- Connects a sliding block to one finger of a small gripper, so that pushing the block shuts the finger.
- Datum: x forward along the gripper, y outward from its middle line.
- Slider pin: 4.5 mm, upright, at y 8. It moves from x 43.1 (open) to 66.9 (shut), and this part turns on it.
- Finger pin: 4.5 mm, upright, at (72.7, 33.5) when open and (97.2, 32.5) when shut. It is glued into this part and turns in the finger below.
- In the same layer, a fixed cap with a round end of 6.5 mm radius is centred at (84, 8). Keep clear of it.
- The layer is 3 mm high, with 0.2 mm of play to the next.
- Force along the part: up to 25 N, when the block is pushed with its peak of 35 N.
- Two per gripper, 40,000 a year.

The pins lie 39 mm apart at both ends of the travel, so a rigid bar does the job. In a 3 mm layer that means routed 3 mm plywood. I make it 13 mm wide with round ends, which leaves about 4 mm of wood round each hole.

A straight bar fails here. With the gripper shut, the line between the pins passes 10.8 mm from the cap's centre, but cap and bar together need 13 mm. So the bar is an arc, bowed outward by 4 mm, and it clears the cap by about 1.2 mm.

The bow costs little. A force of 25 N at 4 mm makes 100 N·mm, and with the direct push the stress is about 1.8 N/mm².

The two holes differ on purpose: 4.9 mm at the slider, where the link turns, and 4.6 mm at the finger, where the pin is glued. All corners are round, so the outline needs no reliefs.

CAD program (CadQuery, mm):

```python
"""Finger link; the origin is the slider pin's hole, x runs to the finger pin's hole, and the link bows toward +y, away from the cap."""

import cadquery as cq

PLY = 3  # routed, as the shop has no die for plywood
FIXED_HOLE, RUNNING_HOLE = 4.6, 4.9
CAP_W = 13
FINGER_LINK_L, FINGER_LINK_BOW = 39, 4

# radius of the middle line, and the half width square to it at the pins
middle_r = ((FINGER_LINK_L / 2) ** 2 + FINGER_LINK_BOW**2) / (2 * FINGER_LINK_BOW)
dx = CAP_W / 2 * (FINGER_LINK_L / 2) / middle_r
dy = CAP_W / 2 * (middle_r - FINGER_LINK_BOW) / middle_r

link = (
    cq.Workplane("XY")
    .moveTo(-dx, dy)
    .threePointArc((FINGER_LINK_L / 2, FINGER_LINK_BOW + CAP_W / 2), (FINGER_LINK_L + dx, dy))
    .threePointArc((FINGER_LINK_L + dy, -dx), (FINGER_LINK_L - dx, -dy))
    .threePointArc((FINGER_LINK_L / 2, FINGER_LINK_BOW - CAP_W / 2), (dx, -dy))
    .threePointArc((-dy, -dx), (-dx, dy))
    .close()
    .extrude(PLY)
    .faces(">Z")
    .workplane(origin=(0, 0, 0))
    .pushPoints([(0, 0)])
    .hole(RUNNING_HOLE)
    .pushPoints([(FINGER_LINK_L, 0)])
    .hole(FIXED_HOLE)
)

result = link
```
